Five control cables, 5 mm thick, cross the back of the wearer's left wrist on a small plate. This part is the broad cover that holds plate and cables down and protects them.

Measure from a point midway across the wrist and 8.5 mm under the skin of its back: x toward the thumb, y toward the fingers, z out of the back of the hand. At y = 2 the cables' centres lie at (x, z) = (26.4, 8.9), (7, 16.3), (-2.4, 16.4), (-18, 12.6) and (-26.1, 6.6). A cuff under the wrist meets the cover at z = -18 on both sides. It is sewn on at the little-finger side and closed by a tab at the thumb side. A cloth panel on the back of the hand begins at y = 30 and is sewn on underneath. Its top is at z = 12, and on the little-finger side it reaches down to z = -5. Cable fittings begin at y = 46 beside the thumb and y = 74 over the fingers.

The plate needs 40 N of pressure, so 20 N of tension on each side. Expect sweat and daily opening. We build 20 a year.

Padded cloth, 2 mm thick, suits the wearer, but it must not stretch under 20 N or the plate lifts. So it is laminated to a woven, low-stretch lining and shaped on a last.

The section matters most. The outer cables lie 26 mm out and still 7 to 9 mm high. An elliptical arch of the same width and height would be down at z = 3 to 4 there, and would cut through them. I make the upper part much fuller, nearly a flat top with rounded shoulders, with its inside at about z = 20 over the wrist.

Both side edges end at z = -18, where the cuff meets them. Toward the elbow the cover reaches y = -30. Its front edge runs slantwise, from about y = 42 on the thumb side to about 55 on the little-finger side. It thus overlaps the hand panel by 17 to 25 mm over the back of the hand, and stops short of the thumb's cable fitting. On the back the cables run between cover and panel, in a gap of about 8 mm, so the seam goes on the little-finger side, below the cables, where the two come together and overlap by 25 mm.

The model, in FreeCAD:

```python
"""Wrap."""

import math
import FreeCAD as App
import Part
from FreeCAD import Vector

WRAP_T, WRAP_SEAM = 2, -18
WRAP_ROWS = [
    (-38, -30.5, 25.5, -34, 14.5, (4, 2.4), WRAP_SEAM), (-22, -31, 26.5, -30.3, 17, (4.6, 2.4), WRAP_SEAM),
    (-6, -32, 28.5, -28.3, 19.8, (5.4, 2.6), WRAP_SEAM), (10, -31.5, 34.5, -28.7, 20.7, (5.6, 2.8), WRAP_SEAM),
    (26, -30, 42.5, -30, 20.5, (5.6, 3), WRAP_SEAM), (42, -28, 52, -30, 19.6, (5.8, 3), WRAP_SEAM),
    (60, -27, 64, -30, 19, (6, 3), WRAP_SEAM),
]
WRAP_REAR = [(-39, -2), (-29, -16), (-15, -24.5), (0, -29.5), (15, -30.5), (26, -27), (33, -17)]
WRAP_FRONT = [(64, 37), (54, 42), (42, 46.5), (21, 48.5), (-3, 53), (-18, 55.5), (-39, 53)]


def sin(degrees):
    return math.sin(math.radians(degrees))


def cos(degrees):
    return math.cos(math.radians(degrees))


def section(y, x0, x1, z0, z1, n, mid):
    """Points of a superellipse across y; n is its fullness, or (above, below)."""
    above, below = n if isinstance(n, tuple) else (n, n)
    points = []
    for angle in range(0, 360, 15):
        c, s = cos(angle), sin(angle)
        power = above if s >= 0 else below
        reach = (abs(c) ** power + abs(s) ** power) ** (-1 / power)
        points.append(Vector((x0 + x1) / 2 + (x1 - x0) / 2 * reach * c, y, mid + (z1 - mid if s >= 0 else mid - z0) * reach * s))
    return points


def hull(rows, grow=0):
    """A smooth body through rows, grown all round by a cloth's thickness."""
    rings, wires = [section(*row) for row in rows], []
    for k, ring in enumerate(rings):
        grown = []
        for i, p in enumerate(ring):
            across, along = ring[(i + 1) % len(ring)] - ring[i - 1], rings[min(k + 1, len(rings) - 1)][i] - rings[max(k - 1, 0)][i]
            out = Vector(across.z, 0, -across.x).normalize()
            grown.append(p + out * (grow * math.hypot(1, along.dot(out) / along.y)))
        curve = Part.BSplineCurve()
        curve.interpolate(Points=grown, PeriodicFlag=True, Parameters=[float(i) for i in range(len(ring) + 1)])
        wires.append(Part.Wire([curve.toShape()]))
    return Part.makeLoft(wires, True, False, False, 8)


def spline(points):
    curve = Part.BSplineCurve()
    curve.interpolate(points)
    return curve.toShape()


def wrap_outline(front, z):
    rear = [Vector(x, y, z) for x, y in WRAP_REAR]
    front = [Vector(x, y, z) for x, y in front]
    corner = Vector(front[0].x, rear[-1].y, z)
    return Part.Face(Part.Wire([
        spline(rear),
        Part.makeLine(rear[-1], corner),
        Part.makeLine(corner, front[0]),
        spline(front),
        Part.makeLine(front[-1], rear[0]),
    ]))


rows = WRAP_ROWS
thickness = WRAP_T
edge = WRAP_SEAM
outline = wrap_outline(WRAP_FRONT, edge)
side = 1

part = hull(rows, thickness).cut(hull(rows))
part = part.common(outline.extrude(Vector(0, 0, 50 * side)))

result = part
Part.show(result)
```
